The upper front opening of a sample bay needs a cover that people lift by hand many times a day. Two walls 484 mm apart bound it left and right. Below, a door ends at 444 above the bench; above, a machine part sweeps past at 645. The cover leans back by 5°. Two hinge lugs, made separately, will be bonded to its inner face 450 mm apart. Nothing stands within 30 mm behind its outer face. Someone will lean on it: allow for 50 N in the middle, with no more than 3 mm of give. It is in full view and gets splashed with cleaning agents. Tooling may cost €3,000 at most, for 30 covers a year.

An injection mould this size is far outside €3,000, so I form the cover from ABS sheet over a raised tool, trim it at the rim and paint it.

The rim measures 482 x 189, which leaves 1 mm to each wall. A flat 3 mm sheet would bend by about 100 mm under the 50 N. I therefore turn all four sides back, to a depth of 24 mm. The section then has about 19,900 mm⁴, and as a beam between the lugs it gives 50 x 450³ / (48 x 2200 x 19,900) = 2.2 mm, at 6 MPa. That counts a full 3 mm everywhere. Forming thins the sides, so the first covers should be loaded and measured.

The face also dents between the folded sides, which are 183 mm apart. Its plate stiffness is 2200 x 3³ / (12 x (1 - 0.35²)) = 5,640 Nmm. If its edges can tilt, it dents by 0.0169 x 50 x 183² / 5,640 = 5 mm; if the sides held them rigidly, it would still be 2 mm. So the formed shell alone would give 4 to 7 mm in the middle and miss the 3 mm. I therefore bond in an ABS rib, 6 mm thick and 21 mm deep, along the middle of the inner face from lug to lug, and to both lugs. These are 12 mm thick, so the rib is 438 mm long. With a 60 mm strip of the face, the rib has about 15,400 mm⁴ and gives 50 x 450³ / (48 x 2200 x 15,400) = 2.8 mm, even without help from the sides. It ends level with the rim, so it stays within the 30 mm.

The sides have 3° of draft to come off the tool. Front edges are rounded to 6 mm and corners to 9 mm, so the sheet isn't drawn over sharp edges. Apart from the rib, the inner face stays plain for the bonded lugs.

The model, in CadQuery:

```python
"""Flap, drawn lying flat: x runs across it, y up its outer face, and z out of that face. Fitted, it leans back by 5°, with the origin 451 above the bench and the rim's lower edge at 449."""

import math
import cadquery as cq

SKIN, DRAFT, EDGE, CORNER = 3, 3, 6, 9
LID_WIDTH = 482
FLAP_HIGH = 189
FLAP_DEEP = 24
RIB_LONG, RIB_T = 438, 6  # an ABS strip, bonded in from lug to lug


def cos(angle):
    return math.cos(math.radians(angle))


def tan(angle):
    return math.tan(math.radians(angle))


def drawn(high, deep, inset=0, beyond=0):
    """The solid that a formed shell's face encloses, from its rim along the pull: inset inside the outer face, and run on beyond the rim."""
    grow = beyond * tan(DRAFT) - inset / cos(DRAFT)
    return (
        cq.Workplane("XY", origin=(0, high / 2, -deep - beyond))
        .sketch()
        .rect(LID_WIDTH + 2 * grow, high + 2 * grow)
        .vertices()
        .fillet(CORNER + grow)
        .finalize()
        .extrude(deep - inset + beyond, taper=DRAFT)
        .faces(">Z")
        .edges()
        .fillet(EDGE - inset)
    )


high = FLAP_HIGH
deep = FLAP_DEEP

# the rib, from the inner face to the rim's level
rib = cq.Workplane("XY", origin=(0, high / 2, -(SKIN + deep) / 2)).box(RIB_LONG, RIB_T, deep - SKIN)

result = drawn(high, deep).cut(drawn(high, deep, SKIN, 1)).union(rib)
```
